- Middle member of an XY microscope stage: rides along y, carries the X slide and both screw drives. 40 a year.
- Datum: stage centre on the underside; z up.
- Below: four carriages, 20 × 28.9, at x ±66, y −17 and 53, tops at z 1, M3 threads 15 × 10 apart.
- Above: two 9 mm rails, 212 long, at y ±40, feet at z 7, M3 every 20.
- Neighbours leave z −1 to 17, with four exceptions: the top plate's lip hangs to z 13 at y −84 to −72, its ridge to z 15.5 at y −52.5 to −50, the carriages on the upper rails, 20 wide, reach down to z 9, and the X screw's link passes over the front edge at z 8, x −38 to 76.
- Bearing blocks: 5 mm ears on z 5; M3 at x 88, 100, 112, y −79.5, and x 112.5, y 10, 22, 34.
- Lit optical axis: x 0, y −25 to 25.
- Stop pins, 4 mm: one from below to z 3.5, x 110, y −60 to −8; one carried upright at x 0, y −58.
- Switch board 56 × 9 at y 60; magnets 3 × 2 below at x 40, y ±47.
- Cover posts: M3 at x −57, y −91.5, −108, −124.
- Lead clips: M3 in the rear edge at x 25 and 100, z 5.5.
- Lower switch board: at the ends of travel its two screws lie under x 40, y 0, where a key must reach them from above.
- 20 N sample; 560 N drive force.

Height is the scarce thing: rails above and carriages below share 18 mm. The plate is 16.5 mm thick, and both are let into it. Where a rail crosses a carriage, 6 mm of metal remains.

Each rail lies against a 1 mm shoulder, and so do the right-hand carriages. The assembler pushes them home and tightens, with no gauge.

The window for the light is 36 × 54 mm. It can't be much longer, because the rail grooves begin 1.5 mm beyond its ends. At the ends of travel it therefore shades part of the beam.

The drives' ears lie on ledges milled down to 5 mm, and a small tongue at the front carries the cover's posts. A slot in the underside lets the fixed stop pin run.

It is milled from 6061 plate. The rail seats are all cut in one setting, which keeps them parallel.

The part in FreeCAD (millimetres):

```python
"""Middle plate. Counts y from the stage's middle and z from its own underside."""

import FreeCAD as App
import Part
from FreeCAD import Vector

PITCH = {2: 0.4, 2.5: 0.45, 3: 0.5, 4: 0.7, 5: 0.8, 6: 1, 8: 1.25}
TAP_DRILL = {2: 1.6, 2.5: 2.05, 3: 2.5, 4: 3.3, 5: 4.2, 6: 5, 8: 6.8}
CLEARANCE = {2: 2.4, 2.5: 2.9, 3: 3.4, 4: 4.5, 5: 5.5, 6: 6.6, 8: 9}
COUNTERBORE = {2: 4.4, 2.5: 5.2, 3: 6.2, 4: 8, 5: 10, 6: 11, 8: 14}
LEAD_IN = 0.3
TIGHT = 0.02
OVERRUN = 1  # hard stops stand this far past each range
SHOULDER = 1  # height of the edge that each rail and leading carriage is pushed against before its screws are tightened
STAGE_Y_RANGE = (-39, 11)
ARM_TRAVEL = {"X": 20, "Y": 20, "Z": 30}  # of the station's needle arms; their Z travel sets the length of the switch board, which the stage shares


class RAIL:  # size 9 miniature guide
    width = 9
    pitch = 20
    top = 10
    block = 20
    across = 15


class SHORT_BLOCK:
    length = 28.9
    along = 10


TRIP = 3.5  # a Hall switch trips when its magnet has come this near, give or take 0.7; the controller homes on it and counts steps from there


class SENSOR:  # limit sensor board
    switches = ARM_TRAVEL["Z"] + 2 * TRIP
    holes = switches + 13
    size = (switches + 19, 9)


MAGNET = (3, 2)
STAGE_PIN = (4, 12)
STAGE_Y, STAGE_TOP = 14, 130


class BOTTOM:
    rails = 132
    blocks = (-17, 53)
    inner = 40


class MIDDLE:
    x = (-116, 120)
    y = (-87, 70)
    z = (104, 120.5)
    rails = 80
    rail = 212
    window = (36, 54)
    ledge = 5
    pin = -58
    sensor = 60
    post = (-57, -91.5)
    rest = -124
    hanger = -108
    clips = ((25, 100), 5.5)


class TOP:
    t = 9
    ridge = (108, 2.5, 1.5)


class BLOCK:
    side = 43
    ear = (13, 5)
    screws = (8, 20, 32)
    screw_y = 29


DRIVE_Z = 92.5
X_DRIVE = (80, STAGE_Y + MIDDLE.y[0] - BLOCK.side / 2, DRIVE_Z)  # the screws' shoulders
Y_DRIVE = (MIDDLE.x[1] + BLOCK.side / 2, 16, DRIVE_Z)


class LINK:
    y_at = 50
    stop = 110


X, Y, Z = Vector(1, 0, 0), Vector(0, 1, 0), Vector(0, 0, 1)


def span(size, middle=0):
    return middle - size / 2, middle + size / 2


def grid(xs, ys, zs):
    return [(x, y, z) for x in xs for y in ys for z in zs]


def upright(shape):
    """The straight edges along z."""
    return [e for e in shape.Edges if abs(e.tangentAt(e.FirstParameter).z) > 0.999]


def block(x, y, z, radius=0):
    """A box over three spans; with a radius, its upright edges are round."""
    box = Part.makeBox(x[1] - x[0], y[1] - y[0], z[1] - z[0], Vector(x[0], y[0], z[0]))
    if radius:
        box = box.makeFillet(radius, upright(box))
    return box


def drilled(d, spots, way, depth):
    return [Part.makeCylinder(d / 2, depth, Vector(*spot), way) for spot in spots]


def reamed(d, spots, way, depth):
    """A hole of H7 with its lead-in."""
    lead_ins = [Part.makeCone(d / 2 + LEAD_IN, d / 2, LEAD_IN, Vector(*spot), way) for spot in spots]
    return drilled(d, spots, way, depth) + lead_ins


def tapped(m, spots, way, depth, through=False):
    """A metric thread; a blind one has the tap drill's run-out under it."""
    run_out = [] if through else drilled(TAP_DRILL[m], spots, way, depth + 2 * PITCH[m])
    return drilled(m, spots, way, depth) + run_out


def counterbored(m, spots, way, depth, sink):
    return drilled(COUNTERBORE[m], spots, way, sink) + drilled(CLEARANCE[m], spots, way, depth)


def rail_groove(middle):
    """Two spans across a rail: the groove in which its carriages run, and its seat, whose first wall is the rail's shoulder."""
    groove = span(RAIL.block + 3, middle)
    return groove, (middle - RAIL.width / 2, groove[1])


def magnet_seats(spots, way):
    return drilled(MAGNET[0] + 0.1, spots, way, MAGNET[1])


def magnet_spots(travel):
    """Where two magnets lie along a table, so that each trips its switch at one end of the travel and nowhere else.
    They lie between the switches if there is room for the travel, and outside them if not."""
    room = SENSOR.switches - 2 * TRIP - travel
    return span(room if room >= 0 else SENSOR.switches + 2 * TRIP + travel)


def rail_holes(length):
    count = int((length - 10) // RAIL.pitch) + 1
    return [(k - (count - 1) / 2) * RAIL.pitch for k in range(count)]


def both(centres, pitch):
    """The pair of holes, a pitch apart, about each centre."""
    return [v for centre in centres for v in span(pitch, centre)]


X_SEAT = STAGE_TOP - TOP.t - RAIL.top
SENSOR_SINK, KEY_HOLE = 4.5, 4.5  # a hole in the plate above is driven over each screw of a sensor board in turn
Y_LINK_AT = Y_DRIVE[1] - LINK.y_at
Y_CARRIAGE_SCREWS = both(span(BOTTOM.rails), RAIL.across), both(BOTTOM.blocks, SHORT_BLOCK.along)


def stop_slot(travel, pin=0):
    """The slot in a moving plate for a stop pin that stands still."""
    return span(travel[1] - travel[0] + 2 * OVERRUN + STAGE_PIN[0], pin - sum(travel) / 2)


m = MIDDLE
t, seat = m.z[1] - m.z[0], X_SEAT - m.z[0]

plate = block(m.x, m.y, (0, t))
plate = plate.fuse(block(span(12, m.post[0]), (m.rest - 4.5, m.y[0] + 8), (0, m.ledge), 3)).removeSplitter()  # carries two posts of the cover, and one of its floor
plate = plate.makeFillet(3.5, [e for e in upright(plate) if abs(e.CenterOfMass.y - m.y[0]) < 0.01 and abs(e.CenterOfMass.x - m.post[0]) < 7])

cuts = [
    block(m.x, (m.y[0], m.y[0] + 16), (t - 4, t)),  # under the top plate's lip
    block((m.post[0] - 12, m.x[1] + 20), (m.y[0] - 20, m.y[0] + 14), (m.ledge, t), 5.5),  # the drives' ears lie on these ledges
    block((m.x[1] - BLOCK.ear[0] - 1, m.x[1] + 20), (-2.5, 52), (m.ledge, t), 5.5),
    block(m.x, (m.y[0] + 10, m.y[0] + 21), (t - 5, t)),
]
along = -m.rail / 2 - 5, m.x[1] + 10
for y in span(m.rails):
    for across, floor in zip(rail_groove(y), (seat + SHOULDER, seat)):
        cuts.append(block(along, across, (floor, t), 3.5))
cuts.append(block(along, span(RAIL.block + 2 * TOP.ridge[1] + 1.5, -m.rails / 2), (t - TOP.ridge[2] - 0.5, t), 3.5))  # clears the top plate's ridge
for x, play in zip(span(BOTTOM.rails), (1, 0)):  # the Y carriages' seats; the right one's outer wall is their shoulder
    cuts.append(block((x - RAIL.block / 2 - 1, x + RAIL.block / 2 + play), (BOTTOM.blocks[0] - SHORT_BLOCK.length / 2 - 5, m.y[1] + 10), (0, SHOULDER), 3.5))
cuts.append(block((m.x[0], m.x[0] + 1), m.y, (0, 1.2)))  # the step along its left edge
cuts.append(block(*map(span, m.window), (0, t), 9))
cuts.append(block(span(SENSOR.size[0] + 6), (m.sensor - 6, m.y[1] + 10), (t - SENSOR_SINK, t), 3.5))
cuts += tapped(2, grid(span(SENSOR.holes), [m.sensor], [t - SENSOR_SINK]), -Z, 5)
cuts += tapped(3, grid(rail_holes(m.rail), span(m.rails), [seat]), -Z, seat, through=True)
cuts += counterbored(3, grid(*Y_CARRIAGE_SCREWS, [t]), -Z, t, t - SHOULDER - 3.5)
ears = [(X_DRIVE[0] + at, X_DRIVE[1] + BLOCK.screw_y) for at in BLOCK.screws] + [(Y_DRIVE[0] - BLOCK.screw_y, Y_DRIVE[1] + at) for at in BLOCK.screws]
cuts += tapped(3, [(x, y - STAGE_Y, m.ledge) for x, y in ears] + grid([m.post[0]], (m.post[1], m.hanger, m.rest), [m.ledge]), -Z, m.ledge, through=True)
cuts += drilled(KEY_HOLE, [(BOTTOM.inner, 0, t)], -Z, t)
cuts += reamed(STAGE_PIN[0] - TIGHT, [(0, m.pin, t)], -Z, t)
cuts.append(block(span(5, LINK.stop), stop_slot(STAGE_Y_RANGE, Y_LINK_AT - STAGE_Y), (0, 4), 2.2))  # the stop lies beside the screw, so a stall hardly loads the guides
cuts += tapped(3, grid(m.clips[0], [m.y[1]], [m.clips[1]]), -Y, 7)
cuts += magnet_seats(grid([BOTTOM.inner], magnet_spots(STAGE_Y_RANGE[1] - STAGE_Y_RANGE[0]), [0]), Z)
cuts += tapped(2.5, grid([m.x[0]], [12.4 * k - 57 for k in range(8)], [4]), X, 3)  # a row of holes for accessories

for cutter in cuts:
    plate = plate.cut(cutter)

result = plate.removeSplitter()
Part.show(result)
```
